Background: a transformer radiator is hoisted upright to its valves by a single crane hook, and sometimes comes off again full of oil.

Requirements:
- It is welded to the top of the horizontal header pipe, 88.9 mm in diameter, square across the pipe's axis and over the radiator's centre of mass.
- The opening takes a hook or shackle up to 33 mm thick.
- The hook needs at least 20 mm between the opening and the pipe.
- Highest point no more than 130 mm above the pipe's axis, for the transport pallet.
- Load 3,300 N straight up; allow double for a jerk of the crane.
- Outdoors, painted with the radiator.
- 6,000 a year.

One hook carries everything, so I want a plain piece with no joint except its weld to the pipe. It is laser cut from 10 mm S235 plate, with a saddle of 89.1 mm diameter to fit the pipe.

A 36 mm hole lets the 33 mm hook in. Its centre is 85 mm above the pipe's axis, which leaves 22 mm of plate between hole and pipe. The rounded top has a radius of 35 mm, so it ends 120 mm above the axis and stays within the pallet's limit.

Beside the hole, 17 mm of steel remains on each side. With the load doubled that is 6,600 / (34 × 10) = 19 MPa, far below the 235 MPa yield. The 70 mm width also gives the weld a long foot on the pipe.

The part in FreeCAD (millimetres):

```python
"""Lifting eye, lying flat: the pipe's axis is the Z axis, and +X points up from it."""

import math

import FreeCAD as App
import Part
from FreeCAD import Vector

TUBE_D = 88.9
SEAT_D = TUBE_D + 0.2  # saddles that lie on the tube
LUG_T = 10
LIFT_W, LIFT_HOLE, LIFT_EYE = 70, 36, 85
width = LIFT_W
hole = LIFT_HOLE
reach = LIFT_EYE

# x where the straight sides meet the seat
seat_x = math.sqrt((SEAT_D / 2) ** 2 - (width / 2) ** 2)

p1 = Vector(seat_x, -width / 2, 0)
p2 = Vector(reach, -width / 2, 0)
p3 = Vector(reach, width / 2, 0)
p4 = Vector(seat_x, width / 2, 0)

outline = Part.Wire([
    Part.LineSegment(p1, p2).toShape(),
    Part.Arc(p2, Vector(reach + width / 2, 0, 0), p3).toShape(),
    Part.LineSegment(p3, p4).toShape(),
    Part.Arc(p4, Vector(SEAT_D / 2, 0, 0), p1).toShape(),
])
plate = Part.Face(outline).extrude(Vector(0, 0, LUG_T))
plate = plate.cut(Part.makeCylinder(hole / 2, LUG_T, Vector(reach, 0, 0)))

result = plate
Part.show(result)
```
